An encoder's shaft is fixed rigidly in the end of a motor shaft, so its body follows every bit of runout. The body still must not turn, or the position reading turns with it. This piece links the body to the motor's housing.

- Datum: shaft axis. Housing: two M3 threads at (±36, 0). Encoder: two M3 threads at (0, ±21).
- Housing faces lie on the front of the piece, encoder faces on its back.
- It gives way along the shaft and in tilt, and is as stiff as possible in rotation.
- Free room: radius 12 to 50 mm. The encoder's 14 mm shaft passes through the middle.
- Up to 110 °C, 3,000 rpm, many small deflections.
- 6,000 a year.

Stiff in its plane and soft across it is what a thin flat ring does. The ring runs from 27 to 31 mm radius, in 0.3 mm stainless spring steel 301. Each strip is 4 mm wide, so it is (4/0.3)² = 178 times stiffer in the plane than across it.

Two tabs reach out to the housing screws and two reach in to the encoder's, a quarter turn apart. Every load then crosses a quarter of the ring, some 36 mm of free spring. The tabs are 9 mm wide round 3.4 mm holes. Radii of 2 mm at their roots keep the repeated bending from starting a crack at a sharp corner.

The piece has no bends, so one compound die cuts holes and outline together from hard strip.

The part in CadQuery (millimetres):

```python
"""Encoder flexure."""

import math
import cadquery as cq

CLEARANCE_HOLE = {2.5: 2.9, 3: 3.4, 4: 4.5, 5: 5.5, 6: 6.6, 10: 11}
FLEXURE_T, FLEXURE_RADII, FLEXURE_INNER, FLEXURE_OUTER, FLEXURE_TAB = 0.3, (27, 31), 21, 36, 9


def turned(point, angle):
    c, s = math.cos(math.radians(angle)), math.sin(math.radians(angle))
    return (point[0] * c - point[1] * s, point[0] * s + point[1] * c)


def around(point, count, first=0):
    return [turned(point, first + 360 * k / count) for k in range(count)]


FLEXURE_SCREWS = around((FLEXURE_OUTER, 0), 2)
ENCODER_SCREWS = around((0, FLEXURE_INNER), 2)


def is_root(edge):
    c = edge.Center()
    on_ring = any(abs(math.hypot(c.x, c.y) - r) < 0.01 for r in FLEXURE_RADII)
    return on_ring and abs(min(abs(c.x), abs(c.y)) - FLEXURE_TAB / 2) < 0.01


def flexure_blank():
    """A ring with two tabs out to the housing and two in to the encoder: stiff in torsion, soft along the shaft."""
    inner_tabs = (
        cq.Workplane("XY")
        .pushPoints([(0, a * (FLEXURE_INNER + 10)) for a in (-1, 1)])
        .slot2D(20 + FLEXURE_TAB, FLEXURE_TAB, 90)
        .extrude(FLEXURE_T)
    )
    opening = cq.Workplane("XY").circle(FLEXURE_RADII[0]).extrude(FLEXURE_T).cut(inner_tabs)
    outer_tabs = cq.Workplane("XY").slot2D(2 * FLEXURE_OUTER + FLEXURE_TAB, FLEXURE_TAB).extrude(FLEXURE_T)
    return (
        cq.Workplane("XY")
        .circle(FLEXURE_RADII[1])
        .extrude(FLEXURE_T)
        .union(outer_tabs)
        .cut(opening)
        .edges("|Z")
        .filter(is_root)
        .fillet(2)
    )


result = (
    flexure_blank()
    .faces(">Z")
    .workplane(origin=(0, 0, 0))
    .pushPoints(FLEXURE_SCREWS + ENCODER_SCREWS)
    .hole(CLEARANCE_HOLE[3])
)
```
